The flywheel of an exercise bike turns on a fixed 12 mm axle. On its right side, a thin cover plate must be held still beside the turning hub. This part keeps the two apart.

Datum: the outer face of the right bearing's inner ring.
- The inner ring is 12 mm in bore and 17.1 mm outside; the bearing's seal begins just beyond.
- The cover plate, with a 12.4 mm hole, bears at 7.5 mm.
- The turning hub surrounds the space with a 28.5 mm bore and ends at 6.5 mm.
- The axle nuts, tightened to 40 N·m, clamp the whole stack with about 17 kN through this part.
- Some sweat reaches it. Yearly need: 3,000.

The clamping force decides the section. A ring 16.5 mm outside and 12.2 in the bore has 97 mm², so 17 kN gives about 175 MPa, below the 235 of plain S235 steel. The bore leaves 0.1 mm all round the axle, so the ring slips on easily, and even when it is clamped off centre its edge stays within 8.35 mm of the axis, 0.2 mm inside the edge of the inner ring. The outside can hardly grow, since beyond 16.9 mm it could rub the bearing's seal. A looser ring, 17 mm outside and 13 in the bore, would be no stronger and could be clamped 0.5 mm off centre. Its edge would then reach 9 mm from the axis, 0.45 mm past the edge of the inner ring, and could rub the turning seal.

Its length of 7.5 mm holds the cover 1 mm clear of the turning hub. The ring is drilled and turned from bar, faced to length so that both ends bear squarely, tumbled and zinc plated.

CAD program (CadQuery, mm):

```python
"""Cover spacer."""

import cadquery as cq

HUB_Z = (-41.5, 39.5)
HUB_SEAT = 33
PLATE_Z = 56
COVER_T = 1
SPACER_L = PLATE_Z + HUB_Z[0]
COVER_Z = PLATE_Z - SPACER_L - COVER_T

bore = 12.2  # close on the 12 mm axle, so that the ring can't shift onto the bearing's seal
d = 16.5
length = COVER_Z - HUB_SEAT

result = cq.Workplane("XY").circle(d / 2).circle(bore / 2).extrude(length)
```
